One design of hose connection should serve three places on our bioreactor, each with 6 mm hose and a permanent joint:

- the harvest pipe, 6 mm outside and 4 mm inside, cut square;
- the culture gas pipe, 8 mm outside and 6 mm inside, cut square, and pushed up through an 8.1 mm bore with the connection on;
- the condenser's outlet, a 14 mm collar with an 8.1 mm bore, which the connection may enter by 1 mm.

Take the end face of the pipe as datum. The harvest pipe slides down through a gland with a 6.1 mm bore and a flat top 10 mm across, and the connection must land there, level with the datum, to keep the pipe off the glass.

Exhaust gas at 3.5 L/min must pass freely, since the outlet is also the pressure relief. Pressure is 0.5 bar at most. It meets culture, condensate and steam at 121 °C. We need 600 a year.

Three different ends share one nipple because its foot suits them all. The foot is 8 mm across and 3 mm high:

- On the gas pipe it is flush with the outside, so it passes the 8.1 mm bore once the weld is ground flush too. There is only 0.05 mm to spare all round.
- On the harvest pipe it overhangs by 1 mm all round. That ledge cannot enter the gland's 6.1 mm bore, so the pipe stays off the glass. On a sharp-edged bore it would not land level with the datum, though: a 0.5 mm weld bead in the corner under it would meet the edge first and hold it 0.45 mm up. The gland's designer is therefore asked for a 0.6 mm chamfer at 45° at the top of the bore, which opens it to 7.3 mm. The bead is kept to 0.5 mm, so 7 mm across, with a flat or hollow face, since a bulging one could still touch the chamfer. The ledge then lands on the flat between 7.3 and 8 mm across.
- In the condenser's collar it sits 1 mm deep in the 8.1 mm bore, and 2 mm stays out for the weld.

Each joint is TIG-welded. The nipple is turned from 316L, which bears culture and steam.

Above the foot a 6.2 mm stem runs for 7 mm, which gives the hose a grip and leaves room for a clip. The barb's crest is 7.5 mm and stretches the 6 mm hose by a quarter. The tip narrows to 5.7 mm, so the hose starts easily.

The bore is 4.5 mm. Exhaust passes at 58,300 / 15.9 = 3,700 mm/s, which costs almost no pressure. The stem's wall is still 0.85 mm.

CAD program (OpenSCAD, mm):

```openscad
// Hose nipple. Ends the harvest pipe, the sparger and the condenser. On the harvest pipe its foot meets the gland before the pipe meets the glass.

$fn = 96;

hose_foot = [8, 3];  // diameter, height; the harvest pipe's weld bead under it is 0.5 at most, to clear the gland's chamfer
hose_bore = 4.5;  // for 6 mm hose
hose_stem_d = 6.2;
hose_barb_d = 7.5;
hose_l = 16;
barb_l = 6;

eps = 0.01;

// Profile of a hose barb that ends at top.
function barb(stem_d, crest_d, length, top) = [
    [stem_d / 2, top - length],
    [crest_d / 2, top - length],
    [crest_d / 2, top - length + 1],
    [stem_d / 2 - 0.25, top]
];

// Round piece from a profile of (radius, height) that runs from one end to the other.
module turned(profile, bore = 0) {
    bottom = profile[0][1];
    top = profile[len(profile) - 1][1];

    difference() {
        rotate_extrude()
            polygon(concat([[0, bottom]], profile, [[0, top]]));
        if (bore > 0)
            translate([0, 0, bottom - eps])
                cylinder(d = bore, h = top - bottom + 2 * eps);
    }
}

hose_nipple = concat(
    [
        [hose_foot[0] / 2, 0],
        [hose_foot[0] / 2, hose_foot[1]],
        [hose_stem_d / 2, hose_foot[1]]
    ],
    barb(hose_stem_d, hose_barb_d, barb_l, hose_l)
);

turned(hose_nipple, bore = hose_bore);
```
